Design one length of the cooling coil that wraps a freezer's steel liner. Boiling propane at about -30 °C runs through it; the test pressure is 20.7 bar. It will be buried in foam.

Datum: middle of the cabinet, its front face, and the level where the length begins. The liner's outer faces are at x = ±305.8 and y = 723.8, with 15.8 mm outside corner radii. The length starts at x = 0, y = 750, z = 0, heading right, and ends at x = 0, y = 750, z = -260, arriving from the left. Solder couplings for 9.53 mm tube, 20 mm long, join it there to its neighbours, which carry on the same pattern. Passes on all three walls are to be 130 mm apart. Stay at least 40 mm behind the front face. A suction pipe rises at x = 147, y = 750, and a 2 mm capillary at x = 109, y = 750. Our bender takes 6 m. Quantity: 9,000 a year.

Copper conducts well, brazes easily and bends soft, so the loop is 9.53 mm copper tube with a 0.7 mm wall. At 20.7 bar the hoop stress is 2.07 x 8.8 / 1.4 = 13 MPa.

From the start the tube runs round the right wall, drops 130 mm near the front, returns, crosses the back, and does the same on the left. Each side wall gets two passes, and the neighbours fill in the rest at the same pitch. The developed length is about 4.1 m, within the bender's reach.

All bends have a 20.5 mm centreline radius. That is the liner's corner plus half the tube, so the tube hugs the corner, and it is just over two diameters. The front drops sit 60 mm back. Both ends step 21.5 mm off the wall, which leaves about 20 mm between coupling and liner for brazing. The step is finished within 104 mm of the middle, before the capillary and well before the suction pipe; the tube then passes about 16 mm in front of the one and 12 mm in front of the other.

The part in build123d (millimetres):

```python
"""Evaporator loop."""

from build123d import *

T_LINER = 0.76
IN_W = 610
IN_D = 723
LINER_R = 15
TUBE = 9.525
TUBE_WALL = 0.7
PASS_PITCH = 130
PASS_FRONT = 60
RISER_Y = 750
TUBE_R = LINER_R + T_LINER + TUBE / 2


def loop_path():
    """Two passes round three walls of the liner; both ends stand off the back for their couplings."""
    x, y = IN_W / 2 + T_LINER + TUBE / 2, IN_D + T_LINER + TUBE / 2
    half = [(0, RISER_Y, 0), (40, RISER_Y, 0), (100, y, 0), (x, y, 0), (x, PASS_FRONT, 0), (x, PASS_FRONT, -PASS_PITCH), (x, y, -PASS_PITCH)]
    return half + [(-a, b, -2 * PASS_PITCH - z) for a, b, z in reversed(half)]


points = loop_path()
radius = TUBE_R
d = TUBE
wall = TUBE_WALL

with BuildPart() as tube:
    with BuildLine() as path:
        FilletPolyline(*points, radius=radius)
    with BuildSketch(Plane(points[0], z_dir=Vector(points[1]) - Vector(points[0]))):
        Circle(d / 2)
        if wall:
            Circle(d / 2 - wall, mode=Mode.SUBTRACT)
    sweep(path=path.wire())

result = tube.part
```
